- Connects a lift-off sheet-metal rotor to its spindle and serves as the handle. The user drops it on at any angle and lifts it off without tools.
- Datum: spindle axis; z from the bench.
- Spindle: 16 mm steel, top at z = 235. A 3 mm cross pin, 24 mm long, is centred at z = 188.5.
- Rotor: 2 mm floor, underside at z = 198, with a 28.2 mm centre hole and four 4.5 mm holes on a 44 mm circle, first at 15° from the pin's line.
- Room: a fixed bearing housing ends at z = 179 below; the lid's window is at z = 257.
- Drive: at most 0.26 N m, 1,725 rpm. Only weight holds the rotor down.
- Warm water and ethanol vapour, washing up. 800 a year.

The hub slides on steel every day without grease, so it is acetal, which also bears water and ethanol. It is turned from rod, then slotted, drilled and tapped.

- The 16.1 mm bore guides it over 41 mm of spindle above the slots, which keeps the rotor upright.
- A flange 56 mm across and 17 thick carries the rotor's floor and four M4 threads. It ends 2 mm above the bearing housing.
- Three slots cross the underside, 3.2 mm wide and 9 deep. The hub rests on the pin at their roofs.
- Each slot opens with 45° ramps, 5 mm deep. At the pin's ends neighbouring slots lie 12 mm apart and their mouths are 13.2 wide. The ramps therefore meet in ridges, and the pin always slides into a slot.
- Drive force is small: 260 / 20 = 13 N at each end of the pin.
- Above the rotor a 28 mm neck stands 31 mm high for the fingers.

The model, in build123d:

```python
"""Rotor hub."""

from build123d import *

ON = (Align.CENTER, Align.CENTER, Align.MIN)
CUT = Mode.SUBTRACT
SPINDLE_D = 16
PIN_D = 3
PIN_L = 24
ROTOR_Z = 200
ROTOR_T = 2
HUB_D, HUB_TOP, HUB_SCREW_R = 28, 231, 22
HUB_FLANGE, HUB_BORE, HUB_SLOT, HUB_SLOTS, HUB_RAMP = (56, 17), SPINDLE_D + 0.1, (PIN_D + 0.2, 9), 3, 5
HUB_Z = ROTOR_Z - ROTOR_T - HUB_FLANGE[1]


def turned(outline):
    """An outline of (r, z), turned about z."""
    with BuildPart() as solid:
        with BuildSketch(Plane.XZ):
            Polygon(*outline, align=None)
        revolve(axis=Axis.Z)
    return solid.part


HUB_OUTSIDE = [(HUB_D / 2 - 1.5, HUB_TOP), (HUB_D / 2, HUB_TOP - 1.5), (HUB_D / 2, ROTOR_Z - ROTOR_T), (HUB_FLANGE[0] / 2, ROTOR_Z - ROTOR_T), (HUB_FLANGE[0] / 2, HUB_Z)]

with BuildPart() as hub:
    add(turned([*HUB_OUTSIDE, (HUB_BORE / 2 + 1, HUB_Z), (HUB_BORE / 2, HUB_Z + 1), (HUB_BORE / 2, HUB_TOP)]))
    for k in range(HUB_SLOTS):  # slots for the drive pin; their ramps meet in ridges, so that the hub finds one at any angle
        for grow, depth, taper in ((HUB_RAMP, HUB_RAMP, 45), (0, HUB_SLOT[1], 0)):
            with BuildSketch(Plane.XY.offset(HUB_Z)):
                SlotCenterToCenter(PIN_L, HUB_SLOT[0] + 2 * grow, rotation=k * 180 / HUB_SLOTS)
            extrude(amount=depth, taper=taper, mode=CUT)
    with Locations((0, 0, HUB_Z)), PolarLocations(HUB_SCREW_R, 4, 15):
        Cylinder(2, HUB_FLANGE[1], align=ON, mode=CUT)

result = hub.part
```
